A delivery robot's 8 kg battery slides in from the front along a flat base plate. This part catches its rear end and keeps it from shifting sideways or lifting. Screws at the battery's front do the rest.

Datum: the middle of the battery's rear face, at base plate level.

- Two guide pins, 8 mm across with tapered tips, stand 12 mm out of the rear face, 13 mm to each side and 19 mm up.
- The pins should enter rubber grommets made for 2 mm sheet: hole 14 mm, bore 8 mm.
- The base plate has M4 threads 13 mm to each side, 17 mm behind the rear face.
- Motor cables rise through the plate behind the battery. Their collars begin 29 mm to each side.
- Load: about 10 N in any horizontal direction, from 1.2 m/s² on 8 kg.
- Quantity: 60 a year, used indoors.

The grommets settle the sheet at 2 mm, and one fold turns it into a foot and an upright. It is laser cut from DC01 and zinc plated.

The upright stands 2 behind the battery, so the pins reach 10 past its front face, well through the grommets. It is 52 wide and 32 high. That leaves 6 of sheet outside and above each 14 mm hole, and 3 to the cable collars.

The foot runs backward, away from the battery, so its two screws can be driven from above. Their holes are 5.5 for M4, which lets the part shift to meet the pins. Even with all 10 N at pin height, the fold sees 10 × 19 / 35, about 5 MPa.

CAD program (CadQuery, mm):

```python
"""Battery stop. The battery's two guide pins run into its grommets.

The origin lies on the base plate, 70 ahead of the middle of the battery's rear face; +y is forward, z is up.
"""

import cadquery as cq

SHEET_T = 2
SHEET_R = 2
BATTERY_L = 250
BATTERY_Y = 55
GUIDE_PIN_X = 13
GUIDE_PIN_Z = 19
BATTERY_STOP_W = 52
BATTERY_STOP_H = 32
GROMMET_HOLE = 14
BATTERY_BACK = BATTERY_Y - BATTERY_L / 2
BATTERY_STOP_Y = BATTERY_BACK - 2
SIDES = (1, -1)


def both(points):
    """The points of the right side, then those of the left."""
    return [(s * x, y) for s in SIDES for x, y in points]


BATTERY_STOP_HOLES = both([(GUIDE_PIN_X, BATTERY_STOP_Y - 15)])
GUIDE_PINS = both([(GUIDE_PIN_X, GUIDE_PIN_Z)])
OUTER_R = SHEET_R + SHEET_T

part = (
    cq.Workplane("YZ")
    .moveTo(BATTERY_STOP_Y - 23, 0)
    .lineTo(BATTERY_STOP_Y - OUTER_R, 0)
    .tangentArcPoint((OUTER_R, OUTER_R))
    .lineTo(BATTERY_STOP_Y, BATTERY_STOP_H)
    .lineTo(BATTERY_STOP_Y - SHEET_T, BATTERY_STOP_H)
    .lineTo(BATTERY_STOP_Y - SHEET_T, OUTER_R)
    .tangentArcPoint((-SHEET_R, -SHEET_R))
    .lineTo(BATTERY_STOP_Y - 23, SHEET_T)
    .close()
    .extrude(BATTERY_STOP_W / 2, both=True)
)

screw_holes = cq.Workplane("XY").pushPoints(BATTERY_STOP_HOLES).circle(5.5 / 2).extrude(SHEET_T)
grommet_holes = (
    cq.Workplane("XZ", origin=(0, BATTERY_STOP_Y, 0))
    .pushPoints(GUIDE_PINS)
    .circle(GROMMET_HOLE / 2)
    .extrude(SHEET_T)
)

result = part.cut(screw_holes).cut(grommet_holes)
```
